Under each rear motor of a drone a blue lamp shines downward. The part that covers it is also what the tail stands on. 100,000 a year, two per craft.

Datum: motor axis, z = 0 the flat underside of the arm's round end, whose wall runs from radius 10.4 to 11.6. A lamp board, 0.8 thick, must sit with its lower face at z 1.4, against two bosses of the arm at (−3.3, ±7.1). Screws for plastics, 1.7 x 8 and countersunk, come from below through cover and board into those bosses.

Two self-adhesive rubber feet, 4.5 mm across, go on the underside at x ±5.5 and need flat ground to stick to. On a hard landing they may pass on 17 N. The light should be seen spread out, from behind and below. Outdoors, dry.

This cover has to pass light and bear landings, which suits polycarbonate: tough, and sold in a milky, light-diffusing grade that spreads the lamp's light. The order must name that grade, for plain polycarbonate is clear and would show the lamp as a bright point. It is injection moulded, parted at the face that lies on the arm.

It is a shallow dish 2 mm deep with a floor of 1.2 mm. A rim of radius 10.9 bears on the arm's wall, so part of the feet's load goes into that wall, and the rest through the screw posts. Inside it a collar of radius 10.3 rises 1 mm into the arm and centres the dish with 0.1 mm of play.

Two posts, 4.2 mm across, stand up to z 1.4. They carry the lamp board and clamp it against the arm's bosses, so the same two screws hold both. The heads are sunk into the underside, which stays flat for the feet. The lower edge slopes in from radius 10.9 to 10.0.

The model, in build123d:

```python
"""Rear lens. z = 0 lies against the underside of the arm's round end."""

import math
from build123d import *

DRAFT = math.tan(math.radians(0.6))
THIN = 1.2  # the arm's wall and the lens's floor
GAP = 0.1  # round a cover in its opening
SEAM_REAR = 23.5
REAR = dict(y=46.6, slot=12.1, seam=SEAM_REAR, angle=32, away=1,
            plan=[(20.6, 29.8), (35.5, 37.7), (35.5, 43.2, 2), (38.8, 48.5), (38.8, 61.6, 4), (20.6, 70.8)],
            top=33, fall=0, top_bevel=2.3, bottom=5.3, bottom_bevel=1.4, screw=(27.3, 60), slot_end=(21.8, 30.2), stop_end=11.3, stop=(8, 12.8), bulkhead=12,
            motor=(110.5, 0), side=0, beam_bottom=-3.4, beam_top=13.2, seat=5.8, flange=1.4,
            step=[(15.5, 6.2), (12.3, 2), (16.4, -6.2)], riser=17)
SEAT_R = 11.6
TIP_SCREWS = [(-3.3, 7.1), (-3.3, -7.1)]  # hold lamp board and lens
TAIL_LENS_H = 2


def on_xy(z):
    return lambda a, b: Vector(a, b, z(a, b) if callable(z) else z)


def cone(at, start, end, d0, d1=None, on=on_xy):
    """A cylinder, or a cone from d0 to d1, square to the plane."""
    a, b = on(start)(*at), on(end)(*at)
    plane = Plane(a, z_dir=b - a)
    return Solid.make_cylinder(d0 / 2, (b - a).length, plane) if d1 is None else Solid.make_cone(d0 / 2, d1 / 2, (b - a).length, plane)


def post(at, root, tip, d, on=on_xy):
    """A drafted boss, d across at its tip."""
    return cone(at, root, tip, d + 2 * DRAFT * abs(tip - root), d, on)


def countersink(at, face, way, length, on=on_xy):
    """The hole for a countersunk screw 1.7 whose head lies in face and whose tip points along way."""
    return cone(at, face - way * 0.1, face + way * 0.75, 3.6, 1.9, on).fuse(cone(at, face, face + way * length, 1.9, on=on))


def cut(*solids):
    add(list(solids), mode=Mode.SUBTRACT)


rim = SEAT_R - THIN - GAP
with BuildPart() as lens:
    with BuildSketch(Plane.XZ):
        Polygon((0, -TAIL_LENS_H), (rim - 0.3, -TAIL_LENS_H), (rim + 0.6, -1), (rim + 0.6, 0), (rim, 0), (rim - 0.1, 1), (rim - 1.2, 1),
                (rim - 1.3, THIN - TAIL_LENS_H), (0, THIN - TAIL_LENS_H), align=None)
    revolve(axis=Axis.Z)
    for at in TIP_SCREWS:
        add(post(at, -1.2, REAR["flange"], 4.2))
        cut(countersink(at, -TAIL_LENS_H, 1, 4))

result = lens.part
```
